In the DC bay of a car charger, the return current has to get from the current shunt to the cables of both power units. I need the link between them.

The shunt's end, 15 wide, is bolted with an M6 to the top of an insulating post, 50 above an earthed plate; your link lies under it on the post. Take that bolt as the datum. The two cable lugs, M6, go together under one bolt at 22 to the right and 24 up. That bolt is driven from the front, and nobody can hold a nut behind it. The link carries 65 A continuously at up to 500 V, in cabinet air that can be damp. Bare metal stays 8 or more from anything earthed. Yearly need: 3,000.

The two bolts are √(22² + 24²) = 32.6 mm apart, so a short straight bar set at an angle joins them with no bend.

I cut it by laser from 3 mm ETP copper, 18 wide, and tin it so that the joints stay sound in damp air. The full section is 54 mm²: 65 / 54 = 1.2 A/mm², and the drop between the bolts is about 0.7 mV. The bar runs 9.5 mm past each bolt's centre and has 3 mm corners.

The post's end has a 6.6 clearance hole. The other has an 8.7 hole for a clinch nut M6, pressed in from behind, so the lugs' bolt needs no second spanner. That hole leaves 4.65 mm of copper at each side. Even if all the current crossed there, it would be 65 / 27.9 = 2.3 A/mm², over less than 9 mm of length.

The nut sets the bar's width. A clinch nut M6 needs about 8.6 mm from the hole's centre to any edge, or the copper bulges there and grips it poorly. A bar as wide as the shunt, 15, would give it only 7.5 mm at the sides, 1.1 mm too little. At 18 wide it has 9 mm at the sides and 9.5 mm at the end.

CAD program (FreeCAD, mm):

```python
"""Return bar. The origin is the post's bolt, on the bar's back face; x runs to the lugs' bolt, 47.5 degrees up from the brief's right."""

import math
import FreeCAD as App
import Part
from FreeCAD import Vector

CLEAR = {3: 3.4, 4: 4.5, 5: 5.5, 6: 6.6, 8: 9}
CLINCH_HOLE = {3: 4.2, 4: 5.4, 6: 8.7}
BAR_W = 18  # the clinch nut needs 8.6 from its centre to any edge
BAR_T = 3
RETURN_BOLT = (22, 24)

pitch = math.hypot(*RETURN_BOLT)
far_hole = CLINCH_HOLE[6]

length = pitch + BAR_W + 1
bar = Part.makeBox(length, BAR_W, BAR_T, Vector((pitch - length) / 2, -BAR_W / 2, 0))
corners = [e for e in bar.Edges if e.BoundBox.ZLength > BAR_T / 2]
bar = bar.makeFillet(3, corners)
bar = bar.cut(Part.makeCylinder(CLEAR[6] / 2, BAR_T))
bar = bar.cut(Part.makeCylinder(far_hole / 2, BAR_T, Vector(pitch, 0, 0)))

result = bar
Part.show(result)
```
